Two open channels meet lip to lip and form a rover's box spine. This piece sits inside, flat against one side wall, and ties the two together across the seam.

Take the seam as the datum, at the column of a large hole. Each wall is 2.29 mm thick and has 3.6 mm clearance holes 5.58 from the seam, 13.47 to either side of the column. The screws come from outside: 6-32, 6.35 long under the head. Each wall also has a 3.6 mm hole on the column itself, 9.27 from the seam, which customers use and which must stay open. Inside, the box is 33.5 mm wide, with another of these on the far wall. The worst pull across the seam is 145 N, beside one plate. We need 1,000 a year.

The screws can only be reached from outside, so the plate itself has to be the nut: four tapped 6-32 holes, two for each channel.

Its thickness follows from the screw. Past the wall, 6.35 - 2.29 = 4.06 mm is left for thread, more than the screw's 3.5 mm diameter. At 4.76 mm the plate uses all of it and the tip stays inside. The two opposite plates still leave 24 mm between them.

The outline is 33.4 × 17.5 mm, which keeps about 1.4 mm of metal outside each thread. At full width it would cover the customers' hole, whose edge is 7.5 mm from the seam, so both long sides are scalloped to a 12 mm waist. There is a fifth tapped hole in the middle.

Two screws share the 145 N, about 73 N each, which is little for a 6-32. Laser-cut 6061-T6, then drilled and tapped, needs no tooling.

The model, in build123d:

```python
"""Joining plate."""

from math import radians, sin
from build123d import *

UNC = 3.5
CHANNEL = 38.1
HALF = CHANNEL / 2
BIG_HOLE = 12.7
OUTER_STEP = HALF * sin(radians(45))  # the 1.5 inch bolt circle
EDGE_STEP = HALF - OUTER_STEP
JOINER_L, JOINER_W, JOINER_WAIST, JOINER_R = 33.4, 17.5, 12.0, 1.5
JOINER_T = 4.76


def joiner_outline():
    scallop = BIG_HOLE * 1.1
    with BuildSketch() as outline:
        RectangleRounded(JOINER_L, JOINER_W, JOINER_R)
        with GridLocations(0, JOINER_WAIST + 2 * scallop, 1, 2):
            Circle(scallop, mode=Mode.SUBTRACT)
    return outline.sketch


JOINER_HOLES = [(x * OUTER_STEP, y * EDGE_STEP) for x in (-1, 1) for y in (-1, 1)] + [(0, 0)]

with BuildPart() as plate:
    extrude(joiner_outline(), JOINER_T)
    with Locations(JOINER_HOLES):
        Hole(UNC / 2)  # tapped 6-32

result = plate.part
```
